- Three of these carry a centrifuge's lid lock on the chassis's front wall: two hold the lock shaft's bearings, one its gearmotor.
- Datum is the shaft's axis, which runs level, 20 mm in front of the wall.
- Bearings clip into a 16 mm hole, 3 mm deep, 160 mm left and right of centre. The gearmotor's bracket stands 32 mm outside the left one. Its boss is 15.9 mm, with M3 screws 12 mm above and below.
- Wall holes for M5 screws lie 20 mm outside each bracket's plane, 22 mm above and below the axis.
- A lid switch sits on the left bearing's bracket, on two M2 screws 9.5 mm apart and 16 mm up.
- The lid's striker, 5 mm thick, comes down over the axis to 27 mm above it and overlaps the bearing brackets' planes by 1 mm.
- Shaft height must adjust by 1 mm either way, to set the gasket's squeeze.
- The gearmotor gives 3 N m.
- 9,000 a year; occasional damp.

One bracket for all three places means one blank and one bend. It is an angle of 3 mm S235, laser cut, folded and zinc plated, and it is symmetrical about the shaft's axis. Turned over, it serves the other side.

- **Web:** 60 mm high, with a 16 mm hole that takes either a bearing or the gearmotor's boss. The hole's edge stays 6 mm clear of the bend, so folding doesn't distort it.
- **Small holes:** two 3.4 mm holes take the gearmotor's screws, which each hold 3 / 0.024 = 125 N against its torque. Four M2 threads give the switch its pair whichever way up the bracket is.
- **Notches:** the web's front corners are cut back to 23 mm from the axis. This leaves 4 mm below the striker.
- **Flange:** 28 mm wide, so the left bearing's bracket ends 4 mm short of the gearmotor's. Its upright slots, 7.5 × 5.5 mm, give the 1 mm of adjustment each way.

The model, in FreeCAD:

```python
"""Lock bracket."""

import FreeCAD as App
import Part
from FreeCAD import Vector
from math import sqrt

X, Y, Z = Vector(1, 0, 0), Vector(0, 1, 0), Vector(0, 0, 1)
SIDES = (-1, 1)
FRONT = -282
PLATE_T = 3
LOCK_Y = FRONT - 20
LOCK_D = 14
HOOK_R = 34
BAR = 7
BRACKET_HOLE = (20, 22)
SWITCH_HOLE = (4.75, 16)
GEARMOTOR_HOLE = 12


def line(a, b):
    return Part.LineSegment(a, b).toShape()


def arc(a, b, c):
    return Part.Arc(a, b, c).toShape()


def holes(d, places, along, depth):
    return [Part.makeCylinder(d / 2, depth, p, along) for p in places]


def folded(x1, y0, y1, t, z):
    """The section of a sheet with one square corner at (0, y1); inner bend radius t."""
    center = Vector(2 * t, y1 - 2 * t, z)
    middle = Vector(-1, 1, 0) / sqrt(2)
    outer = [center - X * 2 * t, center + middle * 2 * t, center + Y * 2 * t]
    inner = [center + Y * t, center + middle * t, center - X * t]
    ends = [Vector(x1, y1, z), Vector(x1, y1 - t, z), Vector(t, y0, z), Vector(0, y0, z)]
    return Part.Face(Part.Wire([
        arc(*outer),
        line(outer[2], ends[0]),
        line(ends[0], ends[1]),
        line(ends[1], inner[0]),
        arc(*inner),
        line(inner[2], ends[2]),
        line(ends[2], ends[3]),
        line(ends[3], outer[0]),
    ]))


def slot(center, length, width, depth):
    """A slot that is long in Z and goes from the center along -Y."""
    r = width / 2
    top, bottom = center + Z * (length / 2 - r), center - Z * (length / 2 - r)
    face = Part.Face(Part.Wire([
        arc(top - X * r, top + Z * r, top + X * r),
        line(top + X * r, bottom + X * r),
        arc(bottom + X * r, bottom - Z * r, bottom - X * r),
        line(bottom - X * r, top - X * r),
    ]))
    return face.extrude(Y * -depth)


SWITCH_TAPS = [Vector(0, a * SWITCH_HOLE[0], b * SWITCH_HOLE[1]) for a in SIDES for b in SIDES]

bracket = folded(28, -15, FRONT - LOCK_Y, PLATE_T, -30).extrude(Z * 60)
cuts = []
for s in SIDES:  # room for the striker, either way up
    z0, z1 = sorted((s * (HOOK_R - BAR - 4), s * 30))
    cuts.append(Part.makeBox(PLATE_T, 23, z1 - z0, Vector(0, -15, z0)))
cuts += holes(LOCK_D + 2, [Vector(0, 0, 0)], X, PLATE_T)
cuts += holes(3.4, [Z * s * GEARMOTOR_HOLE for s in SIDES], X, PLATE_T)
cuts += holes(2, SWITCH_TAPS, X, PLATE_T)
for s in SIDES:  # slots to set the gasket's squeeze
    cuts.append(slot(Vector(BRACKET_HOLE[0], FRONT - LOCK_Y, s * BRACKET_HOLE[1]), 7.5, 5.5, PLATE_T))

result = bracket.cut(cuts).removeSplitter()
Part.show(result)
```
